Body joining a hand-cleaned oil filter to its pipe, 1,500 a year. Pipe axis y crosses shaft axis z (up) at the datum. Dirty liquid enters at +y and drops into the bowl; clean liquid rises through a turning neck and leaves at −y.

Interfaces, mm. G2 female ports at y ±90, for 24 long stud ends. Bowl flange: 122 square, face z −42, bore 95, O-ring 102x3.5, M8x30 bolts on a 100 square. Neck: 49.7 across, top z −36; its O-ring runs in a 50 bore at z −40.5. Bush: 18x8, seat z −1, thrust 3.1 kN up. Shaft 13.9; packing 22 across from z 10; M24x2 nut reaching z 32. Stays at x ±38.5: shoulders z −46, 9 mm pins, M8 studs 14 long. Post pin: 6 mm at y −37.5, reaching z −39.5. Flank channels: 60 wide, 23.5 high, top z −5.5.

16 bar, proof 24.

Two separate passages have to turn a corner inside one short body, so it is investment cast in steel, with slides forming the passages. Machining then finishes the ports and seats.

The barrel is 60 outside and 50 inside. At proof its hoop stress is only 2.4 × 50 / 10 = 12 MPa. The port hexagons are 75 across flats, which leaves 7.7 outside the G2 thread.

A 6 mm wall round the 44 middle chamber keeps dirty liquid from clean. The inlet goes round it through a kidney-shaped window into the bowl.

The 12 thick flange carries a 1 mm raised face that reaches round the bolts, so they clamp solid metal. A register 94.8 across and 4 high centres the bowl. Pads 8 high give the stays' threads their depth.

The plain packing bore is 15 deep. The neck bore has a 1.5 long lead-in for the O-ring.

CAD program (CadQuery, mm):

```python
"""Head."""

from math import cos, radians, sin, tan
import cadquery as cq

BREAK = 0.5  # room above the bush's end
PORT_Y, PORT_AF, PORT_FLAT, PORT_CHAMFER, PORT_CORNER, PORT_CONE = 90, 75, 22.5, 2.5, 8, 25
PORT_THREAD = 59.614
PORT_MINOR = 56.656
PORT_THREAD_DEPTH, PORT_DEPTH = 26, 30
BODY_D = 60
BOSS_Z, BOSS_AF, BOSS_CORNER, BOSS_HEIGHT, BOSS_TAPER, BLEND = 44, 35, 8, 28, 13, 3
ARROW_LENGTH, ARROW_STEM, ARROW_HEAD, ARROW_Z, ARROW_RELIEF = 40, 6, 14, 3, 1.5
FLANGE_SIDE, FLANGE_R, FLANGE_Z, FLANGE_T, FLANGE_GAP, FLANGE_EDGE = 122, 11, -29, 12, 1, 1.5
FACE_Z = FLANGE_Z - FLANGE_T - FLANGE_GAP
BOLT_PITCH = 100
BOLT_HOLE = 9
BODY_BORE, NECK_W, NECK_R, DIVIDER_Y = 50, 58, 53, 12
CHAMBER_D, CHAMBER_Z, CHAMBER_WALL, GLAND_WALL_D = 44, -2, 6, 32
CAST_WALL, CAST_FILLET = 5, 2
FLARE, FLARE_Z, KIDNEY_FLARE_Z = 6, -12, -13  # below these the inlet's wall and its kidney widen, to the area of a 40 bore
FACE_INSET = 3  # the raised face reaches round the bolts, so they clamp solid metal
REGISTER_D, REGISTER_T = 94.8, 4  # centres the bowl before the O-ring is touched
PAD_W, PAD_HEIGHT = 16, 8
DECK_Z = FACE_Z - REGISTER_T
NUT_Z = 58
NUT_BORE = 14.5
GLAND_THREAD, GLAND_PITCH, GLAND_MOUTH = 24, 2, 29
NUT_LENGTH = 26
GLAND_TAP = 19
PACKING_D, PACKING_T, PACKING_RINGS = GLAND_THREAD - GLAND_PITCH, 3.5, 3  # 4 mm square packing, as squeezed
FOLLOWER_T = 11.5
PACKING_Z = NUT_Z - NUT_LENGTH - FOLLOWER_T - PACKING_RINGS * PACKING_T
SPOT_D = 26
SPOT_DEPTH = 1
BUSH_D = 18
BUSH_LENGTH = 8
BUSH_Z = CHAMBER_Z + SPOT_DEPTH
SEAL_D = 50
SEAL_DEPTH = 11
SEAL_LEAD = 1.5
STAY_R = 38.5
SEAT_D = 9
SEAT_DEPTH = 3.5
STUD_D = 8
STUD_TAP = 16
STUD_DRILL = 18.5
POST_R = 37.5
TENON_SEAT = 6
TENON_REAM = 8
TENON_DRILL = 10
TAP_DRILL = {2: 1.6, 4: 3.3, 5: 4.2, 8: 6.8}


def turned(*points):
    """A solid of revolution about Z, through (diameter, z) points."""
    return (cq.Workplane("XZ").polyline([(d / 2, z) for d, z in points]).close()
            .revolve(360, (0, 0, 0), (0, 1, 0)))


def block(width, length, height, origin):
    """A box centred in X, that starts at the origin's Y and Z."""
    return cq.Workplane("XY", origin=origin).box(width, length, height, centered=(True, False, False))


def blind_hole(d, depth, core, drill_depth):
    """The room of a drilled hole whose mouth is opened to d, down from z = 0."""
    return turned((0, 0), (d, 0), (d, -depth), (core, -depth), (core, -drill_depth),
                  (0, -drill_depth - core / 2 * tan(radians(20))))


def tapped_hole(d, thread_depth, drill_depth):
    return blind_hole(d, thread_depth, TAP_DRILL[d], drill_depth)


def arrow(length, stem, head):
    """The outline's points; it points along -X."""
    tail, barb = length / 2, head - length / 2
    return [(tail, -stem / 2), (tail, stem / 2), (barb, stem / 2), (barb, head / 2),
            (-tail, 0), (barb, -head / 2), (barb, -stem / 2)]


def flare(width, top):
    """Seen along the ports: this wide down to the top station, and wider by FLARE a side from a little further down."""
    side = [(width / 2 + FLARE, 2 * DECK_Z), (width / 2 + FLARE, top - 2 * FLARE), (width / 2, top), (width / 2, 0)]
    return (cq.Workplane("XZ").polyline(side + [(-x, z) for x, z in reversed(side)]).close()
            .extrude(-PORT_Y))


PORT_FACES = [cq.Location((0, side * PORT_Y, 0), (-side * 90, 0, 0)) for side in (1, -1)]


def port_boss():
    corners = PORT_AF + 12
    return (
        cq.Workplane("XY").polygon(6, PORT_AF / cos(radians(30))).extrude(-2 * PORT_FLAT)
        .edges("|Z").fillet(PORT_CORNER)
        .intersect(turned(
            (0, 0), (PORT_AF - 1, 0), (corners, -PORT_CHAMFER),
            *[(d, (d - PORT_AF) / 2 / tan(radians(PORT_CONE)) - PORT_FLAT) for d in (corners, BODY_BORE)],
            (0, -PORT_FLAT)))
    )


def barrel():
    """The tube between the ports, with the gland boss blended into it."""
    half = PORT_Y - PORT_FLAT
    tube = cq.Workplane(cq.Plane((0, -half, 0), (0, 0, -1), (0, 1, 0))).circle(BODY_D / 2).extrude(2 * half)
    spread = BOSS_HEIGHT * tan(radians(BOSS_TAPER))
    corner_r = (BOSS_AF / 2 + spread) / cos(radians(30))
    root = (
        cq.Sketch()
        .polygon([(corner_r * cos(radians(a)), corner_r * sin(radians(a))) for a in range(30, 391, 60)])
        .vertices().fillet(BOSS_CORNER + spread)
    )
    boss = (cq.Workplane("XY", origin=(0, 0, BOSS_Z - BOSS_HEIGHT)).placeSketch(root)
            .extrude(BOSS_HEIGHT, taper=BOSS_TAPER))
    tube = (
        tube.union(boss)
        .edges(cq.selectors.BoxSelector((-40, -40, 10), (40, 40, BOSS_Z - 4), boundingbox=True))
        .fillet(BLEND)
    )
    for face in PORT_FACES:
        tube = tube.union(cq.Workplane(obj=port_boss().val().moved(face)))
    return (
        tube.edges("%CIRCLE").filter(lambda e: abs(e.radius() - BODY_D / 2) < 0.001)
        .fillet(BLEND)
    )


def inlet_neck():
    """The wall round the inlet window."""
    return (
        cq.Workplane("XY", origin=(0, 0, FLANGE_Z)).circle(NECK_R).extrude(-FLANGE_Z)
        .intersect(block(NECK_W + 2 * FLARE, NECK_R, -FLANGE_Z, (0, DIVIDER_Y - CAST_WALL, FLANGE_Z)))
        .edges("|Z").edges(">Y").fillet(CAST_WALL + CAST_FILLET)
        .intersect(flare(NECK_W, FLARE_Z))
    )


def head_outside():
    """The head as a solid, without passages, register or machining."""
    # Flange, raised face, neck and the pad behind the stays' threads
    flange = (
        cq.Workplane("XY", origin=(0, 0, FLANGE_Z - FLANGE_T))
        .box(FLANGE_SIDE, FLANGE_SIDE, FLANGE_T, centered=(True, True, False))
        .edges("|Z").fillet(FLANGE_R)
        .faces(">Z").edges().fillet(FLANGE_EDGE)
    )
    face_side = FLANGE_SIDE - 2 * FACE_INSET
    raised_face = (
        cq.Workplane("XY", origin=(0, 0, FACE_Z))
        .box(face_side, face_side, FLANGE_GAP, centered=(True, True, False))
        .edges("|Z").fillet(FLANGE_R - FACE_INSET)
    )
    reach = face_side / 2 + 1
    root_z = FACE_Z + FLANGE_GAP
    body = (
        flange.union(raised_face)
        .edges(cq.selectors.BoxSelector((-reach, -reach, root_z - 0.1), (reach, reach, root_z + 0.1), boundingbox=True))
        .fillet(0.8)
    )
    neck = (
        cq.Workplane("XY", origin=(0, 0, FLANGE_Z)).circle(NECK_W / 2).extrude(-FLANGE_Z)
        .union(block(NECK_W, DIVIDER_Y, -FLANGE_Z, (0, 0, FLANGE_Z)))
    )
    pad = cq.Workplane("XY", origin=(0, 0, FLANGE_Z)).slot2D(2 * STAY_R + PAD_W, PAD_W).extrude(PAD_HEIGHT)
    body = (
        body.union(neck).union(inlet_neck()).union(pad)
        .edges(cq.selectors.BoxSelector((-58, -58, FLANGE_Z - 0.1), (58, 58, FLANGE_Z + 0.1), boundingbox=True))
        .fillet(FLANGE_EDGE)
        .union(barrel())
    )
    # A raised flow arrow on each flank
    relief = BODY_D / 2 + ARROW_RELIEF
    arrows = (
        cq.Workplane("YZ", origin=(-relief, 0, ARROW_Z))
        .polyline(arrow(ARROW_LENGTH, ARROW_STEM, ARROW_HEAD)).close()
        .extrude(2 * relief)
    )
    return body.union(arrows)


def inlet_passage():
    """From the inlet port to the wall round the middle chamber."""
    wall_d, roof = CHAMBER_D + 2 * CHAMBER_WALL, CHAMBER_Z + CHAMBER_WALL
    return (
        cq.Workplane("XZ", origin=(0, DIVIDER_Y, 0)).circle(BODY_BORE / 2).extrude(-PORT_Y)
        .cut(turned((0, FACE_Z), (wall_d, FACE_Z), (wall_d, roof), (GLAND_WALL_D, roof), (GLAND_WALL_D, BOSS_Z), (0, BOSS_Z)))
    )


def inlet_window():
    """The kidney that leads from the inlet passage into the bowl."""
    width = NECK_W - 2 * CAST_WALL
    return (
        cq.Workplane("XY").circle(NECK_R - CAST_WALL).circle(CHAMBER_D / 2 + CHAMBER_WALL).extrude(2 * FACE_Z)
        .intersect(block(width + 2 * FLARE, NECK_R, -2 * FACE_Z, (0, DIVIDER_Y, 2 * FACE_Z)))
        .edges("|Z").fillet(CAST_FILLET)
        .intersect(flare(width, KIDNEY_FLARE_Z))
    )


def outlet_passage():
    """From the middle chamber, under the gland, to the outlet port."""
    gland_wall = (
        cq.Workplane("XY", origin=(0, DIVIDER_Y, CHAMBER_Z))
        .slot2D(2 * DIVIDER_Y + GLAND_WALL_D, GLAND_WALL_D, 90).extrude(BOSS_Z)
    )
    return (
        cq.Workplane("XZ", origin=(0, DIVIDER_Y - CHAMBER_WALL, 0)).circle(BODY_BORE / 2)
        .extrude(PORT_Y + DIVIDER_Y)
        .cut(gland_wall)
    )


seal_z, bush_top = DECK_Z + SEAL_DEPTH, BUSH_Z + BUSH_LENGTH + BREAK
head = head_outside().union(turned(
    (0, FACE_Z), (REGISTER_D, FACE_Z), (REGISTER_D, DECK_Z + 1), (REGISTER_D - 2, DECK_Z), (0, DECK_Z)))
for passage in (inlet_passage(), inlet_window(), outlet_passage()):
    head = head.cut(passage)
# Neck seal's bore, middle chamber, thrust face, bush seat, packing bore and gland thread
head = head.cut(turned(
    (0, DECK_Z), (SEAL_D + 2 * SEAL_LEAD * tan(radians(30)), DECK_Z), (SEAL_D, DECK_Z + SEAL_LEAD), (SEAL_D, seal_z),
    (CHAMBER_D, seal_z), (CHAMBER_D, CHAMBER_Z), (SPOT_D, CHAMBER_Z), (SPOT_D, BUSH_Z), (BUSH_D, BUSH_Z), (BUSH_D, bush_top),
    (NUT_BORE, bush_top), (NUT_BORE, PACKING_Z), (PACKING_D, PACKING_Z), (PACKING_D, BOSS_Z - GLAND_TAP),
    (GLAND_THREAD, BOSS_Z - GLAND_TAP), (GLAND_THREAD, BOSS_Z - (GLAND_MOUTH - GLAND_THREAD) / 2),
    (GLAND_MOUTH, BOSS_Z), (0, BOSS_Z)))
# Port threads
port_thread = turned(
    (0, 0), (PORT_THREAD + 2, 0), (PORT_THREAD, -1), (PORT_THREAD, -PORT_THREAD_DEPTH), (PORT_MINOR, -PORT_THREAD_DEPTH),
    (PORT_MINOR, -PORT_DEPTH), (0, -PORT_DEPTH - PORT_MINOR / 2))
for face in PORT_FACES:
    head = head.cut(cq.Workplane(obj=port_thread.val().moved(face)))
# Bolt holes, the stays' seats and threads, and the hole for the post's tenon
head = head.cut(
    cq.Workplane("XY", origin=(0, 0, FLANGE_Z)).rarray(BOLT_PITCH, BOLT_PITCH, 2, 2)
    .circle(BOLT_HOLE / 2).extrude(-FLANGE_T - FLANGE_GAP))
stay_hole = tapped_hole(STUD_D, STUD_TAP, STUD_DRILL).rotate((0, 0, 0), (1, 0, 0), 180)
for x in (STAY_R, -STAY_R):
    head = head.cut(stay_hole.translate((x, 0, DECK_Z)))
    head = head.cut(cq.Workplane("XY", origin=(x, 0, DECK_Z)).circle(SEAT_D / 2).extrude(SEAT_DEPTH))
tenon_hole = blind_hole(TENON_SEAT, TENON_REAM, TENON_SEAT - 0.2, TENON_DRILL).rotate((0, 0, 0), (1, 0, 0), 180)
head = head.cut(tenon_hole.translate((0, -POST_R, DECK_Z)))

result = head
```
